A conveyor shaft of plain 18 mm bar needs a bearing seat at each end, made as a separate piece because the bar is too long to turn. Please design that piece.

Datum: the shaft's end face. Inward, the shaft has a reamed 12 mm bore, 26.5 mm deep. Outward sits a ball bearing with a 15 mm bore, 14 mm wide, its inner ring pressed on and resting against the same end face. Half a millimetre beyond the bearing comes the housing's lip, with a 30 mm hole.

The bearing carries up to 950 N at its middle, and the load direction rotates relative to the piece at 40 rpm. The piece must never work loose, since nothing else holds it. Four per vehicle: 400 a year.

It is a short stepped pin, small enough to turn from C45 bar in two chuckings. Both diameters are then ground, because both are press fits.

The shank is 12.03 mm, 0.03 over its bore, and 24 long, twice its diameter. That leaves 2.5 mm free at the bottom of the bore, so the step closes on the shaft's end face and sets the depth. The grinding wheel leaves a small radius in the corner, so the corner is drawn with 0.3 mm, the most allowed. A sharp bore mouth would ride on that radius and hold the step up to 0.3 mm off, so the shaft's designer is asked for a 0.5 mm chamfer there to clear it. The step then bears on a ring 1 mm wide.

The seat is 15.01 mm and 14 long, exactly the bearing's width. It ends level with the ring and stays inside the housing's play. Since the load turns relative to the inner ring, the ring has to grip, and a sliding fit would creep.

The weakest section is the 12 mm shank where that chamfer ends, 0.5 mm inside the end face: 950 N x 7.5 mm = 7.1 N m gives 42 MPa before the corner's notch effect. Both ends have a 0.5 mm lead for pressing.

CAD program (build123d, mm):

```python
"""Shaft journal."""

from build123d import *

TIGHT = 0.01
SHAFT_BEARING = (15, 35, 14)
SHANK_D = 12
SHANK_L = 24
SHANK_GRIP = 0.03
SHANK_FILLET = 0.3  # the most that the grinding wheel may leave; a 0.5 chamfer on the shaft's bore clears it


def half_section(*points):
    """Half the section of a round piece, as (diameter, z), to revolve about z."""
    with BuildSketch(Plane.XZ) as sketch:
        Polygon(*[(d / 2, z) for d, z in points], align=None)
    return sketch.sketch


bore, _, width = SHAFT_BEARING
seat, shank_d = bore + TIGHT, SHANK_D + SHANK_GRIP
with BuildPart() as part:
    revolve(half_section((0, -SHANK_L), (shank_d - 1, -SHANK_L), (shank_d, 0.5 - SHANK_L), (shank_d, 0), (seat, 0), (seat, width - 0.5), (seat - 1, width), (0, width)))
    fillet(part.edges().filter_by(GeomType.CIRCLE).filter_by(lambda e: abs(e.radius - shank_d / 2) < 0.01).sort_by(Axis.Z)[-1], SHANK_FILLET)

result = part.part
```
